What the hand feels on the clip side of a folding knife is an ivory-coloured grip panel, 50,000 a year. It covers a flat steel plate from x = 24 mm back to the round butt at x = 103.1; x starts at the pivot and y at the handle's centre line. The plate is about 22 mm wide at the front and 13 mm at x = 97.

In front stands a 2.7 mm thick metal cover with a concave edge of 16.15 mm radius, its foremost point at x = 23.85. Under that edge is a recess 3 mm long, 10.1 mm wide and 1.46 mm high that can hold the panel down. A pocket clip is fixed through the panel by M2 screws at (84, 0) and (88.6, 0), and pulls with up to 6 N. Screw tips stand 0.4 mm out of the plate at (54, −6.9), (76, −5.4) and (98, 0). A spring leaf in the plate, beyond y = 2.8 and up to x = 67, moves outward 0.3 mm. Sweat and rain are normal.

ABS takes the ivory colour right through, shrugs off sweat and moulds with its pockets and tongue in one shot. The panel is 2.7 mm thick, level with the metal cover, and its edge stays 1 mm inside the plate. A 2 mm round along the rim makes it comfortable to hold.

The front end slides a 10 mm wide tongue under the metal cover. At 1.5 mm thick against a 1.46 mm recess, the tongue is pinched by 0.04 mm, so no screw shows there. It also hides the gate mark. At the back, the clip's two screws pass through 2.3 mm holes and hold the panel.

The underside has three pockets, 2.6 mm across and 1 mm deep, which clear the screw tips by 0.6 mm. A 0.3 mm relief leaves the leaf its stroke. The side walls have 1.5° of draft from the flat underside. The clip screws clamp on plastic, which may creep.

CAD program (OpenSCAD, mm):

```openscad
// Near scale.

$fn = 96;

COVER_T = 2.7;
BUTT = [110, 0, 6];
FLANK = [[-6, 11.6, 2.5], [70, 9.8, 500], [97, 6.8, 16]];
FRONT_R = 5;  // ahead of the seam, where the cover is cut away
RIM = 1;  // the liners stand out round the covers
SEAM_X = 24;
SEAM_R = 16;
SCALE_ROUND = 2;
DRAFT = 1.5;
// the scale's front lies under the bolster
TONGUE_L = 3;
TONGUE_W = 10;
TONGUE_T = 1.5;
TONGUE_R = 1;
LEAF_TIP = 4.7;
SLOT_END = 69;
SLOT_W = 1.9;
LEAF_Y = 2.8;
LEAF_ROOM = 0.3;  // under the covers, for the thumb's stroke
LEAF_FROM = [LEAF_TIP - SLOT_W / 4, LEAF_Y - SLOT_W / 4];  // in the corner of the slot
FRAME_SCREWS = [[54, -6.9], [76, -5.4], [98, 0]];  // from liner to liner, under the scales, at 0.2 N m
M2_CLEAR = 2.3;
// under the near scale, for the frame screws
TIP_ROOM_D = 2.6;
TIP_ROOM = 1;
ROOM_R = 0.4;
WINDOW_X = 86.3;
CLIP_SCREW_PITCH = 4.6;
CLIP_SCREWS = [for (side = [-1, 1]) [WINDOW_X + side * CLIP_SCREW_PITCH / 2, 0]];

eps = 0.01;
ARC_STEPS = 24;  // per rounded corner of the outline
ROUND_STEPS = 10;  // up the rounded rim
ROOM_STEPS = 6;  // up the rounded end of a tip room

// Half the liner's width along its straight part.
function flank(x) =
    let (a = FLANK[0], b = FLANK[1])
    a.y + (b.y - a.y) * (x - a.x) / (b.x - a.x);

// The liners' corners, squared off ahead of the seam.
function handle() = [
    [0, -flank(0), FRONT_R],
    [0, flank(0), FRONT_R],
    FLANK[1],
    FLANK[2],
    BUTT,
    for (i = [2, 1]) [FLANK[i].x, -FLANK[i].y, FLANK[i].z]
];

function heading(from, to) =
    let (d = [to.x - from.x, to.y - from.y]) d / norm(d);

// The points of a clockwise outline from its corners, each rounded to its radius, then inset.
function outline(corners, inset = 0) = [
    for (i = [0 : len(corners) - 1])
        let (
            n = len(corners),
            at = corners[i],
            radius = at.z,
            into = heading(corners[(i + n - 1) % n], at),
            out = heading(at, corners[(i + 1) % n]),
            turn = acos(into * out),
            leg = radius * tan(turn / 2),
            centre = [at.x, at.y] - into * leg + radius * [into.y, -into.x],
            first = atan2(into.y, into.x) + 90
        )
        for (k = [0 : ARC_STEPS])
            let (a = first - turn * k / ARC_STEPS)
            centre + (radius - inset) * [cos(a), sin(a)]
];

// The drafted cover with its upper rim rounded.
module cover() {
    round_z = COVER_T - SCALE_ROUND;
    round_in = round_z * tan(DRAFT) + SCALE_ROUND / cos(DRAFT);
    sections = [  // inset and height
        [0, 0],
        for (k = [0 : ROUND_STEPS])
            let (a = DRAFT + (90 - DRAFT) * k / ROUND_STEPS)
            [round_in - SCALE_ROUND * cos(a), round_z + SCALE_ROUND * sin(a)]
    ];
    rings = [for (s = sections) outline(handle(), RIM + s[0])];
    n = len(rings[0]);
    top = len(sections) - 1;
    polyhedron(
        points = [
            for (j = [0 : top], p = rings[j]) [p.x, p.y, sections[j][1]]
        ],
        faces = [
            [for (i = [n - 1 : -1 : 0]) i],
            [for (i = [0 : n - 1]) top * n + i],
            for (j = [0 : top - 1], i = [0 : n - 1])
                let (a = j * n + i, b = j * n + (i + 1) % n)
                each [[a, b, b + n], [a, b + n, a + n]]
        ]
    );
}

// The scale's side of the curved seam.
module behind_seam() {
    hull()
        for (x = [SEAM_X + SEAM_R, SEAM_X + BUTT.x - SEAM_R])
            translate([x, 0, -eps])
                cylinder(
                    h = COVER_T + 2 * eps,
                    r1 = SEAM_R + eps * tan(DRAFT),
                    r2 = SEAM_R - (COVER_T + eps) * tan(DRAFT),
                    $fn = 180
                );
}

module tongue() {
    translate([SEAM_X, 0, 0])
        hull()
            for (x = [-1, 1], y = [-1, 1])
                translate([x * (TONGUE_L - TONGUE_R), y * (TONGUE_W / 2 - TONGUE_R), 0])
                    cylinder(h = TONGUE_T, r1 = TONGUE_R, r2 = TONGUE_R - TONGUE_T * tan(2 * DRAFT));
}

module tip_rooms() {
    r = TIP_ROOM_D / 2;
    for (p = FRAME_SCREWS)
        translate([p.x, p.y, 0])
            rotate_extrude($fn = 48)
                polygon([
                    [0, -eps],
                    [r, -eps],
                    for (k = [0 : ROOM_STEPS])
                        let (a = 90 * k / ROOM_STEPS)
                        [r - ROOM_R + ROOM_R * cos(a), TIP_ROOM - ROOM_R + ROOM_R * sin(a)],
                    [0, TIP_ROOM]
                ]);
}

module leaf_room() {
    translate([LEAF_FROM.x, LEAF_FROM.y, -eps])
        cube([SLOT_END - LEAF_TIP, flank(0), LEAF_ROOM + eps]);
}

module plain_scale() {
    intersection() {
        cover();  // rounded at the rim, without the seam
        behind_seam();
    }
    tongue();
}

module clip_holes() {
    for (p = CLIP_SCREWS)
        translate([p.x, p.y, -eps])
            cylinder(h = COVER_T + 2 * eps, d = M2_CLEAR);
}

difference() {
    plain_scale();
    clip_holes();
    tip_rooms();
    leaf_room();
}
```
